Design the piece that joins a small worm reducer to the driven machine and carries one bearing of its hollow shaft. Distances run outward along the output axis from the wheel's middle.

The reducer housing has its joint face at 23 mm, a 78 mm bore and four M5 threads on 87, at 27° to the worm's direction. A 55 x 13 bearing starts at 10.5, with a 0.5 mm shim behind it. A 30 x 40 x 7 shaft seal follows, and the shaft ends at 32. An O-ring of 75 x 1.5 keeps the oil in.

The machine's pad lies at 58 and is 110 across, with a 60 mm spigot 3 high and four M8 threads on 87 at 45°. Its M8 x 20 bolts, heads 5.3 high, are entered from the reducer's side after the flange is on the reducer. Expect 44 Nm of torque, motor weight included, and 2,280 N on the bearing. Yearly need: 5,000.

The bolts settle the shape. They must be entered between the two flanges, so the body narrows to a 33 mm radius waist, and flat seats at 52.5 mm face the screw land at 27 mm. That leaves 25.5 mm for a bolt 25.3 mm long overall. An upright bolt still won't slide in: its head reaches in to 37 mm radius, where the casting stands at 27.8 mm and leaves only 24.7 mm. So each bolt goes in leaning, head outward and tip first into its 9 mm hole, and is then set upright. The land runs inward to 39 mm radius, wide enough for the M5 heads.

I die-cast it in A380, with two slides forming the waist. The waist's wall is about 4 mm. At 44 Nm its shear stress is only about 2 MPa, and four ribs tie it to the outer flange. Two of the ribs lie along the slides' pull, about 14 mm deep at the outer flange, and with parallel sides they would drag as the slides open. So all four have 1° of draft a side, which thickens them from 2.5 mm at 47 mm radius to 3 mm at the waist.

Spigot, bearing seat and seal bore are turned on the casting. The spigot has 0.05 mm play. Its groove, 75.7 mm across in a 78 mm bore, squeezes the 1.5 mm O-ring to 1.15 mm. The outer flange is 105 mm across and stays on the pad. Its recess is 4 mm deep, clear of the 3 mm spigot.

The part in FreeCAD (millimetres):

```python
"""Output flange."""

import FreeCAD as App
import Part
from FreeCAD import Vector
from math import cos, radians, sin, tan

DIE_STOCK = 0.5
SPIGOT_PLAY = 0.05
LEAD_IN = 0.5
CLEAR = {4: 4.5, 5: 5.5, 8: 9}
BREAK = 0.4  # chamfer on cut edges that a hand meets
OUT_BEARING = (30, 55, 13)
OUT_SEAL = (30, 40, 7)
DRUM_R, SIDE, CHAMBER_D = 49, 23, 78
COVER_CIRCLE = 87
FLANGE_SCREW_ANGLE = 27  # the output flange's screws stand clear of its mounting bolts
RIM_Z = 27
STEP_Z = 30
NOSE_Z = 36
RIB, RIB_DRAFT = 2.5, 1  # thickness at FLANGE_RIB_R, and degrees a side for the slides' pull
BEARING_Z, BEARING_BOSS_R, RELIEF_R, SPIGOT_Z, SPIGOT_IN_R = 10.5, 31, 24, 17, 35.5
SHIM = (45, 55, 0.5)  # DIN 988, behind each outer ring
SEAT_Z = BEARING_Z + OUT_BEARING[2] + SHIM[2]
GROOVE_D = 75.7
GROOVE_Z = 19
GROOVE_WIDE = 2
FLANGE_D, FLANGE_BACK, FLANGE_Z, FLANGE_RIB_R = 105, 51.5, 58, 47
FLANGE_RECESS, FLANGE_RECESS_DEEP, FLANGE_HOLE, FLANGE_NECK_R = 60, 4, 9, 33
MOUNT_SEAT_Z, MOUNT_SEAT_R, MOUNT_SEAT_D, SCREW_LAND_R = 52.5, 35, 50, 39  # flat seats, with room to enter an M8 x 20 bolt
HUB_HALF = 32


def polar(r, angle):
    return r * cos(radians(angle)), r * sin(radians(angle))


def four(circle, start=45):
    return [polar(circle / 2, start + 90 * k) for k in range(4)]


def mirrored(angle):
    return angle, 180 - angle, 180 + angle, -angle


FLANGE_SCREWS = [polar(COVER_CIRCLE / 2, angle) for angle in mirrored(FLANGE_SCREW_ANGLE)]


def outline(points):
    """A face in the XZ plane through points (u, v), or (u, v, radius) for a rounded corner."""
    corners = [Vector(p[0], 0, p[1]) for p in points]
    bends = []
    for i, p in enumerate(points):
        corner = corners[i]
        if len(p) == 3:
            radius = p[2]
            back = (corners[i - 1] - corner).normalize()
            ahead = (corners[(i + 1) % len(corners)] - corner).normalize()
            half = back.getAngle(ahead) / 2
            start = corner + back * (radius / tan(half))
            middle = corner + (back + ahead).normalize() * (radius / sin(half) - radius)
            end = corner + ahead * (radius / tan(half))
            bends.append((start, middle, end))
        else:
            bends.append((corner, None, corner))
    edges = []
    for i, (start, middle, end) in enumerate(bends):
        edges.append(Part.LineSegment(bends[i - 1][2], start).toShape())
        if middle is not None:
            edges.append(Part.Arc(start, middle, end).toShape())
    return Part.Face(Part.Wire(edges))


def turned(points):
    """An outline (r, z) revolved about z."""
    return outline(points).revolve(Vector(0, 0, 0), Vector(0, 0, 1), 360)


def round_bar(points):
    """All that lies between a contour (r, z) and the axis."""
    return turned([(0, points[0][1]), *points, (0, points[-1][1])])


def countersink(d):
    """Breaks the edge of a hole whose mouth is at z = 0."""
    return Part.makeCone(d / 2, d / 2 + BREAK, BREAK, Vector(0, 0, -BREAK))


def cut(body, tool, places, z=0):
    for x, y in places:
        body = body.cut(tool.translated(Vector(x, y, z)))
    return body


COVER_INSIDE = [(OUT_SEAL[1] / 2 - 1, SEAT_Z - DIE_STOCK), (OUT_BEARING[1] / 2 - 1, SEAT_Z - DIE_STOCK, 0.6), (OUT_BEARING[1] / 2 - 0.4, BEARING_Z),
                (BEARING_BOSS_R, BEARING_Z, 0.8), (BEARING_BOSS_R + 0.5, SIDE + 0.5, 1.2), (SPIGOT_IN_R - 0.4, SIDE + 0.5, 1.2), (SPIGOT_IN_R, SPIGOT_Z),
                (CHAMBER_D / 2 + 0.4, SPIGOT_Z), (CHAMBER_D / 2 + 0.6, SIDE - DIE_STOCK, 0.6), (DRUM_R, SIDE - DIE_STOCK)]
SPIGOT_R = (CHAMBER_D - SPIGOT_PLAY) / 2
COVER_SPIGOT = [(SPIGOT_R - LEAD_IN, SPIGOT_Z), (SPIGOT_R, SPIGOT_Z + LEAD_IN), (SPIGOT_R, SIDE), (DRUM_R - BREAK, SIDE), (DRUM_R + BREAK, SIDE + 2 * BREAK)]
COVER_BORE = [(OUT_BEARING[1] / 2 + LEAD_IN, BEARING_Z), (OUT_BEARING[1] / 2, BEARING_Z + LEAD_IN), (OUT_BEARING[1] / 2, SEAT_Z), (RELIEF_R, SEAT_Z),
              (RELIEF_R - 0.5, SEAT_Z + 0.5), (OUT_SEAL[1] / 2, SEAT_Z + 0.5), (OUT_SEAL[1] / 2, NOSE_Z + 1)]


def machine_cover(body, screws):
    """Spigot, O-ring groove, bearing and seal seats and screw holes."""
    body = body.cut(turned([*COVER_SPIGOT, (DRUM_R + 1, SPIGOT_Z)]))
    body = body.cut(round_bar(COVER_BORE))
    groove = Part.makeCylinder(CHAMBER_D / 2, GROOVE_WIDE, Vector(0, 0, GROOVE_Z))
    groove = groove.cut(Part.makeCylinder(GROOVE_D / 2, GROOVE_WIDE, Vector(0, 0, GROOVE_Z)))
    body = body.cut(groove)
    return cut(body, Part.makeCylinder(CLEAR[5] / 2, STEP_Z), screws)


def output_flange_casting():
    top, rim, recess = FLANGE_Z + DIE_STOCK, FLANGE_D / 2, FLANGE_RECESS / 2 - DIE_STOCK
    rib = outline([(FLANGE_NECK_R - 1, RIM_Z), (FLANGE_NECK_R + 4, RIM_Z), (FLANGE_RIB_R + 1, FLANGE_BACK + 1), (FLANGE_NECK_R - 1, FLANGE_BACK + 1)])
    lean = FLANGE_RIB_R * tan(radians(RIB_DRAFT))
    thick, thin = RIB / 2 + lean, RIB / 2 - lean  # half the taper's width at the axis and at twice FLANGE_RIB_R
    plan = outline([(0, -thick), (2 * FLANGE_RIB_R, -thin), (2 * FLANGE_RIB_R, thin), (0, thick)])
    taper = plan.rotated(Vector(0, 0, 0), Vector(1, 0, 0), 90).extrude(Vector(0, 0, FLANGE_Z))
    rib = rib.translated(Vector(0, -thick, 0)).extrude(Vector(0, 2 * thick, 0)).common(taper)
    body = turned([*COVER_INSIDE, (DRUM_R, RIM_Z + 0.2), (FLANGE_NECK_R - 1, RIM_Z + 1, 2), (FLANGE_NECK_R, FLANGE_BACK - 0.5, 2), (rim, FLANGE_BACK + 0.5, 1),
                   (rim, top), (recess, top), (recess - 1.5, HUB_HALF - 3, 1.5), (RELIEF_R, HUB_HALF - 3, 1), (RELIEF_R - 0.5, HUB_HALF), (OUT_SEAL[1] / 2 - 0.4, HUB_HALF)])
    ribs = [rib.rotated(Vector(0, 0, 0), Vector(0, 0, 1), angle) for angle in range(0, 360, 90)]
    return body.multiFuse(ribs).removeSplitter()


FLANGE_BORE = [(FLANGE_RECESS / 2 + BREAK, FLANGE_Z), (FLANGE_RECESS / 2, FLANGE_Z - BREAK), (FLANGE_RECESS / 2, FLANGE_Z - FLANGE_RECESS_DEEP),
               (FLANGE_RECESS / 2 - 3, FLANGE_Z - FLANGE_RECESS_DEEP - 3), (OUT_SEAL[1] / 2 + 2 * LEAD_IN, HUB_HALF + LEAD_IN), (OUT_SEAL[1] / 2 - LEAD_IN, HUB_HALF - 2 * LEAD_IN)]
FLANGE_EDGE = [(FLANGE_D / 2 - BREAK, FLANGE_Z), (FLANGE_D / 2 + BREAK, FLANGE_Z - 2 * BREAK)]
SCREW_LAND = [(DRUM_R + BREAK, RIM_Z - 2 * BREAK), (DRUM_R - BREAK, RIM_Z), (SCREW_LAND_R, RIM_Z), (SCREW_LAND_R - 0.75, RIM_Z + 0.75)]

casting = output_flange_casting()
flange = machine_cover(casting, FLANGE_SCREWS)
flange = flange.cut(turned([(0, HUB_HALF), *FLANGE_BORE[::-1], *FLANGE_EDGE, (FLANGE_D, FLANGE_Z + 1), (0, FLANGE_Z + 1)]))
flange = flange.cut(turned([*SCREW_LAND, (DRUM_R + BREAK, RIM_Z + 2)]))
flange = cut(flange, Part.makeCylinder(MOUNT_SEAT_D / 2, 4), four(2 * MOUNT_SEAT_R + MOUNT_SEAT_D), MOUNT_SEAT_Z - 4)
flange = cut(flange, Part.makeCylinder(FLANGE_HOLE / 2, FLANGE_Z), four(COVER_CIRCLE), MOUNT_SEAT_Z)
flange = cut(flange, countersink(FLANGE_HOLE), four(COVER_CIRCLE), FLANGE_Z)

result = flange.removeSplitter()
Part.show(result)
```
